A thin ball bearing, 40 × 52 × 7, is pressed into a plastic forearm shell. It needs a keeper, so that it can't creep out. Datum: the bearing's centre, on its exposed face, which is level with the shell's floor; x points toward the round end of the shell.

- Only the outer ring may be touched, outside a diameter of 48.6 mm. A 40 mm gearbox runs through the middle.
- The shell has an M3 insert at (31, 0), reached from the bearing's open side with an M3 × 6 button screw.
- At (−45, −6) an M3 × 6 screw comes from behind, through 2 mm of shell, and needs a thread in this part.
- A motor covers the area beyond x −40, from z 5.5 upward. Its case reaches 75 °C.
- Load: 16 N along the axis when the robot lies on its side for service.
- 40 a year.

Two screws from opposite sides set the shape. At x 31 a screw can be reached from the open side, so a 2 mm thick ear is enough. At x −45 the screw comes from behind, so there the part carries the thread itself, and a motor 5.5 mm above the floor limits its height.

That tail is 5 mm thick. It holds a 4 mm brass insert and still clears the motor by 0.5 mm. Ear and tail are both 8 mm wide.

Between them is a flat ring, 58 mm outside and 48.6 mm inside. It laps over the 52 mm bearing and 3 mm of shell round it, and it touches neither the inner ring nor the gearbox.

The load is only 16 N, so the ring can be thin and plastic. It is printed flat and solid, and the face toward the bearing is the one that lies on the bed. The plastic is ASA, which stays stiff to about 95 °C: PETG softens from about 70 °C, and the tail lies 0.5 mm from a motor case at 75 °C.

The part in FreeCAD (millimetres):

```python
"""Bearing retainer. Keeps the elbow's 6808 bearing in the near half: by an ear, and by a tail that is screwed from outside"""

import math
import FreeCAD as App
import Part
from FreeCAD import Vector

ELBOW_OFFSET = 6  # the roll axis passes this far above the elbow axis

B6808_BORE = 40
B6808_OUTSIDE = 52
B6808_LIP = round(B6808_OUTSIDE - 0.28 * (B6808_OUTSIDE - B6808_BORE), 1)  # a shoulder with this bore touches the outer ring only
CLEAR = {2: 2.4, 2.5: 2.9, 3: 3.4, 4: 4.5, 5: 5.5, 6: 6.6}
RETAINER_D = 58
RETAINER_T = 2
RETAINER_SCREW_R = 31
RETAINER_EAR = 8
RETAINER_TAIL_T = 5
RETAINER_TAIL_AT = (0, 45)
SCREW_D = 3


def arm(end, width, thickness):
    """A bar from the origin to end, with a round tip about end."""
    r = width / 2
    length = end.Length
    tip = Part.Arc(Vector(length, -r, 0), Vector(length + r, 0, 0), Vector(length, r, 0)).toShape()
    sides = Part.makePolygon([Vector(length, r, 0), Vector(0, r, 0), Vector(0, -r, 0), Vector(length, -r, 0)])
    bar = Part.Face(Part.Wire([tip] + sides.Edges)).extrude(Vector(0, 0, thickness))
    return bar.rotated(Vector(0, 0, 0), Vector(0, 0, 1), math.degrees(math.atan2(end.y, end.x)))


tail = Vector(-RETAINER_TAIL_AT[1], -ELBOW_OFFSET - RETAINER_TAIL_AT[0], 0)
ear = Vector(RETAINER_SCREW_R, 0, 0)

retainer = Part.makeCylinder(RETAINER_D / 2, RETAINER_T)
retainer = retainer.fuse(arm(ear, RETAINER_EAR, RETAINER_T))
retainer = retainer.fuse(arm(tail, RETAINER_EAR, RETAINER_TAIL_T))
retainer = retainer.cut(Part.makeCylinder(B6808_LIP / 2, RETAINER_TAIL_T))
retainer = retainer.cut(Part.makeCylinder(CLEAR[SCREW_D] / 2, RETAINER_T, ear))
retainer = retainer.cut(Part.makeCylinder((SCREW_D + 1) / 2, RETAINER_TAIL_T, tail))

result = retainer.removeSplitter()
Part.show(result)
```
